Barrel rollers in a two-row bearing tend to skew when they leave the loaded side. This part floats between the rows and straightens them by their inner ends.

From the bearing's centre, on the axis at mid-width:
- Each roller's inner end is a flat of 15 mm diameter. Its middle is at radius 46.37 mm, 1.88 mm from the mid-plane. The ends lean 12.5°, so the gap between the rows widens outward.
- The rollers have 0.3 mm of play to the ends of their cage windows. They must meet this part first.
- Two cage hoops surround it, 95 mm inside, each reaching from 0.1 to 1.8 mm from the mid-plane. It may ride in them.
- The inner ring's land is 76.1 mm across and must stay clear.

It drifts round at about 400 rpm in grease, under light rubbing only. 20,000 a year, as cheap as possible.

Since the gap widens outward, the ring is a wedge: 1.8 mm thick at the bore and 3.5 mm at the rim, with both sides sloped 12.5°. They lie 0.25 mm off the middle of each roller end. A cone beside a flat end comes closer at the sides, about 0.12 mm, so a roller touches after about 1° of skew, ahead of its window.

The rim is 94.6 mm across, which gives 0.4 mm of play in the hoops. The 86 mm bore clears the land by 5 mm a side; a bore under about 85 mm would thin the wedge below the 1.5 mm that pressed powder wants.

Light rubbing and a low price point to sintered steel, pressed along the axis, then tumbled and blackened. The shape has no undercut, and short flats at the edges of the slopes spare the punches a feather edge.

The part in FreeCAD (millimetres):

```python
"""Guide ring. A wedge whose sides lie END_PLAY off the inner ends of both rows."""

from math import cos, radians, sin

import FreeCAD as App
import Part
from FreeCAD import Vector

CONTACT_ANGLE = 12.5
ROLLER_L = 16.4
SHEET = 1.5
CAGE_D = 98  # outside of the hoop; the bars lie just outside the pitch circle
GUIDE_BORE = 86
HOOP_PLAY = 0.4  # on diameter: it floats in the two hoops
END_PLAY = 0.25  # to the middle of a roller's end; 0.1 at its rim, so a skewing roller meets the guide ring before its window
GUIDE_FLAT = 0.3  # at both edges of each sloping side, set back from the rollers
SIN, COS = sin(radians(CONTACT_ANGLE)), cos(radians(CONTACT_ANGLE))
GUIDE_D = CAGE_D - 2 * SHEET - HOOP_PLAY

slope, apex = SIN / COS, (ROLLER_L / 2 + END_PLAY) / SIN
bore, rim = GUIDE_BORE / 2, GUIDE_D / 2
foot = (bore - apex) * slope
side = [(r, (r - apex) * slope) for r in (bore + 2 * GUIDE_FLAT, rim - GUIDE_FLAT)]
upper = [(bore, foot), (bore + GUIDE_FLAT, foot), *side, (rim, side[1][1])]
lower = [(r, -z) for r, z in reversed(upper)]

points = [Vector(r, 0, z) for r, z in upper + lower]
profile = Part.Face(Part.makePolygon(points + points[:1]))
result = profile.revolve(Vector(0, 0, 0), Vector(0, 0, 1), 360)
Part.show(result)
```
